A level cross member between the front legs of a spraying drone carries the front end of its tank tray. Measured from the middle, a clamp at each side has a 16.05 mm bore that opens at 120 mm and ends at 138 mm. A 3 mm pin crosses each bore level at 128 mm, and holds the member against pull and turning. The tray lies on top, with upright M4 bolts 20 mm either side of the middle. In a hard landing with a full tank it presses down with 380 N. Spray and rinse water reach everything. The need is 100 a year.

The clamps ask for a round 16 mm section, so this is a sawn and drilled tube. Its length is 275 mm, which leaves 0.5 mm at the bottom of each bore; the clamps can then settle on the legs without the tube holding them apart.

Bending is worst at the tray bolts: 190 N x 108 mm = 20.5 N·m. With a wall of 1.5 mm and a 4.5 mm hole through top and bottom, about 145 mm³ remains, so the stress is 141 MPa. 6061-T6 yields at 240 MPa or more, and no stronger alloy is needed.

The pin holes are 3.2 mm and lie level, on the neutral axis for the tray's load. All four holes are drilled in one jig, because the two directions must be square to each other. Then the tube is anodised.

The part in CadQuery (millimetres):

```python
"""Front bearer."""

import cadquery as cq

CLEAR = {3: 3.4, 4: 4.5, 5: 5.5}
KEY_HOLE_D = 3.2
LEG_D = 16
LEG_AT = 148
FRAME_WALL = 1.5
TEE_SEAT = 10
TEE_PIN_X = 20
TRAY_BOLT_X = 20

FRAME_TUBE_LEN = 2 * (LEG_AT - TEE_SEAT) - 1
FRAME_KEYS = (TEE_PIN_X - LEG_AT, LEG_AT - TEE_PIN_X)
d = LEG_D
wall = FRAME_WALL
length = FRAME_TUBE_LEN
holes = (-TRAY_BOLT_X, TRAY_BOLT_X)
keys = FRAME_KEYS

tube = (
    cq.Workplane("YZ")
    .circle(d / 2)
    .circle(d / 2 - wall)
    .extrude(length / 2, both=True)
)
bolt_holes = (
    cq.Workplane("XY")
    .pushPoints([(x, 0) for x in holes])
    .circle(CLEAR[4] / 2)
    .extrude(d, both=True)
)
key_holes = (
    cq.Workplane("XZ")
    .pushPoints([(x, 0) for x in keys])
    .circle(KEY_HOLE_D / 2)
    .extrude(d, both=True)
)

result = tube.cut(bolt_holes).cut(key_holes)
```
